Each time the owner of a robot vacuum puts the dust bin back, its air outlet has to seal against the duct to the fan, without a catch to press it on. The duct's flange measures 70 x 36 mm round an opening of 60 x 28, and the bin's filter frame, 66 x 34 round the same opening, comes to rest parallel to it at a distance of 3 mm; both faces lean back 10 degrees while the bin moves straight down. The seal may push back with at most 5 N, it sees dust and under 1,000 Pa, and 50,000 are needed a year.

Only the bin's seat presses this seal, so it must be soft: semi-closed EPDM foam that pushes back with about 5 kPa when squeezed by a quarter. It is self-adhesive and die-cut from sheet, as a flat ring needs no mould.

The ring is 68 x 35 mm outside and 60 x 28 inside. It stays within the duct's flange and leaves the opening free. Its area is about 700 mm², so it pushes with at most 700 x 0.005 = 3.5 N.

The sheet is 4 mm thick and is squeezed to 3. Because the faces lean, the bin touches the foam only in the last 1 / sin 10° = 6 mm of its way. A thicker ring would touch earlier and be dragged further.

It is glued to the duct, so it stays behind when the bin is emptied and washed.

CAD program (build123d, mm):

```python
"""Outlet gasket."""

from functools import cache
from build123d import *

HEPA_SIZE = (60, 28, 7.6)


def rect(w, l, r=0, at=(0, 0), turn=0):
    with BuildSketch() as sketch:
        with Locations(at):
            RectangleRounded(w, l, r, rotation=turn) if r else Rectangle(w, l, rotation=turn)
    return sketch.sketch


def gasket(outer, inner, thickness):
    with BuildPart() as ring:
        extrude(outer - inner, thickness)
    return ring.part


GASKET_T = 3


@cache
def make_outlet_gasket():
    return gasket(rect(HEPA_SIZE[0] + 8, HEPA_SIZE[1] + 7, 3), rect(*HEPA_SIZE[:2], 2), GASKET_T + 1)


result = make_outlet_gasket()
```
